Lid of a drone's motor pod, and the main cooling for the controller inside.

- Datum: the pod's rim plane, centred on the rotor axis; x points outward along the arm.
- Rim outline: a 72 mm circle with a nose 32 wide reaching x = 46. The position lamp sits in the nose.
- Toward the arm's tube a step on the pod, 34 wide, stands 5 mm proud of the rim from x = −37 inward.
- The rim has M3 threads on a 64 circle, at 45° to the arm. Button heads 5.7 across need flat seats.
- The controller's base, 42 × 36, is bonded to the middle of the inside. It gives off about 15 W in hover, an estimate.
- Propeller air passes over the outside, with rain in it.
- The lid comes off for service with the controller on it.
- 400 a year.

Heat has to cross the lid and leave by its outside, so it is aluminium 6061, milled from plate with the fins cut first. The inside stays flat for the controller.

The plate is 2 mm thick. Six fins, 3 mm high and 2 mm thick at 6.5 mm pitch, run across the arm's direction. They add about 20 cm² to the plate's own 44. The outermost fins end 17.3 mm from the centre; the screw heads begin at 19.8 mm, so these seat on flat plate. Whether the area is enough for 15 W is a matter for a warm-day test.

Two ribs, 2.5 mm wide, cross the fins along the arm. The outline follows the pod's rim, nose included, so one lid closes controller and lamp. Toward the arm's tube it keeps to the circle and clears the pod's step by 1 mm. Four 3.4 mm holes take the screws.

The model, in CadQuery:

```python
"""Pod cover."""

import cadquery as cq

CLEAR = {3: 3.4, 4: 4.5}
RIVET_SEAT = 9
POD_D = 72
POD_NOSE = 46
POD_NOSE_W = 32
COVER_T, COVER_PCD, FIN_H, FIN_T, FIN_PITCH, FINS = 2, 64, 3, 2, 6.5, 6
SPINE_W, SPINE_RIB_H = 14, 2  # width over the two ribs, and their height above the web between them, which is RIVET_SEAT wide


def pod_plan(height):
    nose = cq.Workplane("XY").center(POD_NOSE / 2, 0).rect(POD_NOSE, POD_NOSE_W).extrude(height)
    return (
        cq.Workplane("XY")
        .circle(POD_D / 2)
        .extrude(height)
        .union(nose)
        .edges("|Z").edges("<X").fillet(5.2)
        .edges("|Z").edges(">X").fillet(3)
    )


def make_pod_cover():
    """The controller's heat sink. z = 0 lies on the pod."""
    spine = (
        cq.Workplane("XY", origin=(-POD_D / 2 - 1 + (POD_D - 4) / 2, 0, -COVER_T))
        .rect(POD_D - 4, SPINE_W)
        .extrude(-FIN_H)
    )
    fins = (
        cq.Workplane("XY", origin=(0, 0, -COVER_T))
        .rarray(FIN_PITCH, 1, FINS, 1)
        .rect(FIN_T, POD_D + 2)
        .extrude(-FIN_H)
        .union(spine)
        .edges("|Z")
        .edges(cq.selectors.BoxSelector((-POD_D / 3, -SPINE_W / 2 - 0.1, -10), (POD_D / 3, SPINE_W / 2 + 0.1, 0)))
        .fillet(2.1)
    )
    plate = cq.Workplane("XY").rect(100, 100).extrude(-COVER_T)
    channel = (
        cq.Workplane("XY", origin=(0, 0, -COVER_T - FIN_H))
        .rect(100, RIVET_SEAT)
        .extrude(SPINE_RIB_H)
    )
    return (
        fins.union(plate)
        .cut(channel)
        .intersect(pod_plan(-COVER_T - FIN_H))
        .copyWorkplane(cq.Workplane("XY"))
        .polarArray(COVER_PCD / 2, 45, 360, 4)
        .circle(CLEAR[3] / 2)
        .cutBlind(-COVER_T)
    )


result = make_pod_cover()
```
